This is the front half of the left thigh's cover on a life-size figure whose legs are posed by hand. The hip joint is the datum and the knee's axis lies 505 mm below it. A 25 mm square tube runs down the middle, with 4.5 mm holes front to back at 112 and 449 mm. A hip cover ends above in a straight slanting edge, from 101 mm down at 90 mm inboard to 70 mm down at 110 mm outboard. A valve block with its plugs reaches 80 mm outboard between 130 and 280 mm. The back half meets this one in the tube's middle plane, and the knee bends backward by 60 degrees. The shin's front cover begins below the knee's axis in a curved edge, 72 mm down at 27 mm inboard and 42 mm down at 20 mm outboard; it meets this half in a hairline of 0.4 mm, and swings back with the shin. It carries only itself and is seen from close by. One a year.

It is a large free-form skin needed once, so I print it in PA12 with a 2.5 mm wall. At about 505 mm it is long for a powder printer, and I lay it askew in the build.

The shell swells to about 98 mm outboard beside the valve block, and it runs on over the knee to 42 to 72 mm below the axis. The joint is then covered from the front, while the back stays free for bending.

At 112 mm a screw goes in from the front through a boss 11.5 mm across and the tube. At 449 mm it comes from behind, so this half has the pilot hole there. A third screw, 21 mm outboard and 462 mm down, passes beside the tube and draws the two halves together near the knee.

An opening about 195 mm high on the inner side is shared with the back half.

CAD program (CadQuery, mm):

```python
"""Thigh front left."""

import math

import cadquery as cq

THIGH = 505
SPIGOT_HOLES = (36, 56)
TUBE = 25
WALL = 2.5
SEAM = 0.5
KNEE = [(-47, -33, 45, -42, 42, 2.2), (0, -35, 46, -46, 39, 2.2)]
CALF = [(-122, -28, 38, -38, 68, 2.5), (-81, -29, 39, -40, 58, 2.4)]  # the left shin is narrow, with a bulge and a flap behind it
UPPER_LEG = [*((z - THIGH, *row) for z, *row in CALF + KNEE), (-443, -28, 53, -48, 44, 2.2), (-365, -25, 68, -58, 52, 2.1), (-300, -34, 82, -68, 60, 2.1),
             (-240, -54, 93, -77, 68, 2.1), (-180, -71, 98, -85, 76, 2.2), (-120, -79, 99, -90, 85, 2.2), (-73, -81, 95, -90, 93, 2.2), (-16, -80, 81, -84, 96, 2.2),
             (40, -72, 60, -66, 78, 2.1), (76, -60, 41, -45, 52, 2)]
KNEE_BULGE = (-12, -36 - THIGH, 34, 44, 40, 7)  # at, z, across, up, down, rise
HIP_HEM = [(-90, -101), (110, -70)]


def eased(rows, step):
    """Rows at even steps, on curves through the given ones that never overshoot."""
    spans = [math.hypot(b[0] - a[0], max(abs(v - u) for u, v in zip(a[1:], b[1:]))) for a, b in zip(rows, rows[1:])]
    rates = [[(v - u) / h for u, v in zip(a, b)] for a, b, h in zip(rows, rows[1:], spans)]
    slopes = [rates[0], *([2 * p * q / (p + q) if p * q > 0 else 0 for p, q in zip(a, b)] for a, b in zip(rates, rates[1:])), rates[-1]]

    def row_at(s, k=0):
        while k < len(spans) - 1 and s > spans[k]:
            s, k = s - spans[k], k + 1
        t, h = s / spans[k], spans[k]
        return [(1 + 2 * t) * (1 - t) ** 2 * a + t * (1 - t) ** 2 * h * p + t * t * (3 - 2 * t) * b + t * t * (t - 1) * h * q
                for a, b, p, q in zip(rows[k], rows[k + 1], slopes[k], slopes[k + 1])]

    marks = [0]
    while marks[-1] < sum(spans):
        marks.append(marks[-1] + step)
    return [row_at(s * sum(spans) / marks[-1]) for s in marks]


def ring(row, swell, count):
    """Points round one row, from the back."""
    z, x0, x1, y0, y1, n = row
    at, middle, across, up, down, rise = swell
    high = (z - middle) / (up if z > middle else down)
    points = []
    for k in range(count):
        t = 2 * math.pi * k / count
        r = (abs(math.sin(t)) ** n + abs(math.cos(t)) ** n) ** (-1 / n)
        u, v = r * math.sin(t), r * math.cos(t)
        x, y = (x0 + x1 + u * (x1 - x0)) / 2, (y0 + y1 + v * (y1 - y0)) / 2
        x -= rise * math.exp(-((y - at) / across) ** 2 - high ** 2) * min(u, 0) ** 2
        points.append(cq.Vector(x, y, z))
    return points


def skin(rows, swell, wall=0, step=22, count=28):
    """A smooth solid through rows. With wall: the room inside it, which runs out past each end."""
    for finer in range(20):  # a loft of a higher degree than 3 ripples: then the rows are set a little closer
        grid = [ring(row, swell, count) for row in eased(rows, step * (1 - 0.02 * finer))]
        if wall:
            last = len(grid) - 1
            grid = [[p + (line[(j + 1) % count] - line[j - 1]).cross(grid[min(i + 1, last)][j] - grid[max(i - 1, 0)][j]).normalized() * wall
                     for j, p in enumerate(line)] for i, line in enumerate(grid)]
            grid[0] = [cq.Vector(p.x, p.y, rows[0][0] - 0.5) for p in grid[0]]
            grid[-1] = [cq.Vector(p.x, p.y, rows[-1][0] + 0.5) for p in grid[-1]]
        wires = [cq.Wire.assembleEdges([cq.Edge.makeSpline(line, periodic=True, parameters=list(range(count + 1)))]) for line in grid]
        solid = cq.Workplane(obj=cq.Solid.makeLoft(wires))
        if solid.faces("%BSPLINE").val()._geomAdaptor().VDegree() <= 3:
            break
    return solid


def post(d, x, y, z, length=200):
    """A cylinder that runs forward from the given point."""
    return cq.Workplane("XZ", origin=(x, y, z)).circle(d / 2).extrude(length)


SCREW, SCREW_LENGTH = 4.2, 45
HEAD, CLEAR, PILOT = 8, 4.5, 3.4  # head across, clearance hole, pilot hole
SEAT = 4
HEADS = [(0, -TUBE / 2, -112, SEAT), (21, -SEAM / 2, -462, 30)]  # x, y, z and seat of the screws put in from the front
KNEE_BOLT = (0, -TUBE / 2, SPIGOT_HOLES[1] - THIGH)  # this one comes from the back
THIGH_WINDOW = [(-16, -442), (-25, -425), (-28, -365), (-32, -300), (-22, -261), (4, -247), (30, -261), (40, -300), (34, -365), (29, -425), (20, -442)]
KNEE_SEAM = [(-60, -62), (-38, -68), (-27, -72), (-17, -56), (0, -43), (20, -42), (33, -52), (65, -56)]  # a hairline, which arches over the shin
GAP = 0.2

# the shell, with the bosses and holes of its screws
room = skin(UPPER_LEG, KNEE_BULGE, WALL).cut(post(2.7 * SCREW, *KNEE_BOLT))
for x, y, z, seat in HEADS:
    room = room.cut(post(HEAD + 3.5, x, y, z))

shell = skin(UPPER_LEG, KNEE_BULGE).cut(room)
for x, y, z, seat in HEADS:
    shell = shell.cut(post(HEAD + 0.7, x, y - seat, z)).cut(post(CLEAR, x, y + 0.1, z, seat + 1))
x, y, z = KNEE_BOLT
shell = shell.cut(post(PILOT, x, y + 0.1, z, SCREW_LENGTH - SEAT - TUBE + 1.6))

# the front half
back = cq.Workplane("XY").box(800, 400, 4000, centered=(True, False, True)).translate((0, -SEAM / 2, 0))
above_hem = (
    cq.Workplane("XZ")
    .polyline([*HIP_HEM, (HIP_HEM[1][0], 100), (HIP_HEM[0][0], 100)])
    .close()
    .extrude(200, both=True)
)
below_knee = (
    cq.Workplane("XZ", origin=(0, 0, -THIGH))
    .spline([(x, z + GAP) for x, z in KNEE_SEAM])
    .lineTo(80, -400)
    .lineTo(-80, -400)
    .close()
    .extrude(200, both=True)
)
window = (
    cq.Workplane(cq.Plane(origin=(-8, 0, 0), xDir=(0, -1, 0), normal=(-1, 0, 0)))
    .spline(THIGH_WINDOW)
    .close()
    .extrude(120)
)
shell = shell.cut(back).cut(above_hem).cut(below_knee).cut(window)

# a thigh half lies across the printer's box
result = (
    shell
    .rotate((0, 0, 0), (0, 0, 1), 20)
    .rotate((0, 0, 0), (0, 1, 0), 26)
    .rotate((0, 0, 0), (1, 0, 0), 35)
)
```
